Three radial slots in the front of a gripper's body, 120° apart, 12.1 mm wide and ending 29 mm from the axis, meet in a 15.6 mm bore and must be sealed with it against coolant at up to 130 °C and hold 0.5 bar of purge air. The seal lies in a star-shaped recess with arms 29 mm wide that end 32.1 mm from the axis, and a 1.5 mm aluminium cover comes to rest 0.6 mm above the recess floor. Nine M2.5 screws, which the thin cover allows only a light torque, pass through: two in each arm, 28 mm out and 10.6 mm either side of its centreline, and one between each two arms at 10 mm radius; 6 mm pin holes between the arms at 17.8 mm radius must stay open, and 500 gaskets are needed a year.

Light screws can't squeeze a gasket that fills the whole recess, so this one is a frame. It bears on a band only 2.5 mm wide beside the slots and widens just at the screws. Free room on both sides lets the rubber bulge.

FKM stands the coolant and the heat. The sheet is 0.8 mm thick and would be squeezed by 25% if the cover reached its rest everywhere. I expect somewhat less between the screws, which a leak test has to settle. The test must also watch the heads of the three inner screws, because only 0.7 mm of rubber bears between their holes and the bore. If air comes out there, these screws must move out to 11 mm radius in body, cover and gasket, which makes it 1.7 mm.

The inner edge hangs 0.6 mm over the slots, so a small error in laying it bares no floor beside them. It still costs sealing width where the band shifts towards its slot: an error of 0.4 mm leaves 2.1 mm of the 2.5 mm. At an inner screw the same error towards the bore leaves only 0.3 mm of the 0.7 mm, so the leak test must be made with the frame pushed that way. The three wide heads fit the corners of the recess with 0.4 mm of room and locate the frame. Between the arms it stops short of the pin holes.

A steel-rule die blanks it, and tube punches cut the 3 mm screw holes. That is cheap tooling for 500 a year.

The part in build123d (millimetres):

```python
"""Front gasket."""

import math
from build123d import *

ARMS = (0, 120, 240)
SIDES = (60, 180, 300)  # between the arms
ARM_W = 35
ARM_R = 33.1
RIM_W = 2
STAR_R = 17.8  # pin holes between the arms
SLOT_W = 12.1
SLOT_R, SLOT_CORNER = 29, 3.1  # its opening to the front
FRONT_GASKET_T = 0.8
COVER_STOP_W = 1  # a step round the gasket that the cover lies on
GASKET_ROOM = 0.4
GASKET_HOLE_D = 3
GASKET_LAND, GASKET_LIP = 2.5, 0.6  # its band beside the slots, and what stands over their edge
GASKET_CORNER = 1
COVER_HOLE_D = 7.3
COVER_SCREW_AT = (28, 10.6)
COVER_INNER_SCREW_R = 10
TAN30 = math.tan(math.radians(30))


def turned(x, y, angle):
    a = math.radians(angle)
    return x * math.cos(a) - y * math.sin(a), x * math.sin(a) + y * math.cos(a)


def polar(r, angle):
    return turned(r, 0, angle)


COVER_SCREWS = [turned(COVER_SCREW_AT[0], side * COVER_SCREW_AT[1], a) for a in ARMS for side in (-1, 1)] + [polar(COVER_INNER_SCREW_R, a) for a in SIDES]


def rounded_outline(corners):
    with BuildSketch(mode=Mode.PRIVATE) as outline:
        with BuildLine():
            Polyline(*[c[:2] for c in corners], close=True)
        make_face()
        for radius in {c[2] for c in corners} - {0}:
            fillet([v for v in outline.vertices() if any(c[2] == radius and math.dist(c[:2], (v.X, v.Y)) < 0.01 for c in corners)], radius)
    return outline.sketch


def gasket_corners():
    """A narrow band round the slots, with room to bulge. It widens at each screw, and its three heads lie in the corners of the recess."""
    band, wide, end = SLOT_W / 2 + GASKET_LAND, ARM_W / 2 - RIM_W - COVER_STOP_W - GASKET_ROOM, ARM_R - COVER_STOP_W - GASKET_ROOM
    root, neck, corner = 2 * STAR_R - COVER_HOLE_D - band / TAN30, 2 * COVER_SCREW_AT[0] - end, SLOT_CORNER - GASKET_ROOM
    side = [(root, band, GASKET_CORNER), (neck, band, GASKET_CORNER), (neck, wide, corner), (end, wide, corner)]
    return [(*turned(x, hand * y, a), r) for a in ARMS for hand in (-1, 1) for x, y, r in side[::-hand]]


def gasket_window():
    half, end, corner = SLOT_W / 2 - GASKET_LIP, SLOT_R - GASKET_LIP, SLOT_CORNER - GASKET_LIP
    return [(*turned(x, y, a), r) for a in ARMS for x, y, r in ((end, -half, corner), (end, half, corner), (half * TAN30, half, GASKET_CORNER))]


with BuildPart() as gasket:
    with BuildSketch():
        add(rounded_outline(gasket_corners()))
        add(rounded_outline(gasket_window()), mode=Mode.SUBTRACT)
        with Locations(*COVER_SCREWS):
            Circle(GASKET_HOLE_D / 2, mode=Mode.SUBTRACT)
    extrude(amount=FRONT_GASKET_T)

result = gasket.part
```
